Each joint of a robot arm is stopped by a hardened steel pin that a spring pushes up into the path of a rotating steel catch, and this part guides the pin and takes the blow; 3,600 are needed a year. It sits in an 8 mm hole through an aluminium wall 7 mm thick. Heights count from the wall's rear face: the pin, 5.92 mm across and 8.8 mm long with 0.3 mm chamfers, rests with its top at 2.8 mm and rises by 3.2 mm, and the catch sweeps past from 3.46 to 4.96 mm. The spring, 3.8 mm across, stands in a pocket in the pin's foot, 4.2 mm wide and 6.5 mm deep, a turning hub passes 5.8 mm from the pin's axis, and the catch pushes sideways with up to 186 N.

Hardened steel sliding straight in aluminium would soon wear the hole oval. Phosphor bronze runs well against steel, and a small round sleeve is quickly turned from bar.

The shank is 8.04 mm, a press fit in the wall. The closer the support comes to the catch, the less the pin tilts, so a 9 mm collar carries the bore up to 2.8 mm, leaving 0.66 mm under the catch. The collar also stops the sleeve on the wall's face, and clears the hub by 1.3 mm.

The bore is turned to 6 mm, 0.08 mm over the pin; the press fit closes it by up to about 0.03 mm in the wall, which leaves about 0.05 mm of play. It is 8.8 mm deep, so the lowered pin lies flush. With the pin raised, 5.6 mm of it is still in the bore, and 5 mm is held, as the 0.3 mm chamfers at the bore's mouth and the pin's foot do not bear: 186 N over 5.92 × 5 mm is about 6 MPa on average, and about 38 MPa at the mouth, since the catch pushes 4.2 mm above the middle of that length.

A floor of 1 mm carries the spring. A 1.5 mm hole through it lets air in under the pin, which would otherwise rise slowly.

CAD program (CadQuery, mm):

```python
"""Brake pin guide. Pressed into the motor carrier; it backs the pin up to just under the catch."""

import cadquery as cq

EDGE = 0.3  # lead-in chamfer of turned pieces
SLIP = 0.04
BACK_WALL = 7
SOLENOID_PILLAR = 6
STROKE = 3.2
BRAKE_PIN = 6
GUIDE = 8
GUIDE_COLLAR = 9
GUIDE_FLOOR = 1
GUIDE_VENT = 1.5
PIN_TOP, PIN_FOOT = SOLENOID_PILLAR - STROKE, GUIDE_FLOOR - BACK_WALL


result = (
    cq.Workplane("XY", origin=(0, 0, -BACK_WALL))
    .circle((GUIDE + SLIP) / 2)
    .extrude(BACK_WALL)
    .faces(">Z")
    .workplane()
    .circle(GUIDE_COLLAR / 2)
    .extrude(PIN_TOP)
    .faces(">Z")
    .workplane()
    .circle(BRAKE_PIN / 2)
    .cutBlind(PIN_FOOT - PIN_TOP)
    .faces("<Z or >Z")
    .edges()
    .chamfer(EDGE)
    .faces(">Z")
    .workplane()
    .hole(GUIDE_VENT)
)
```
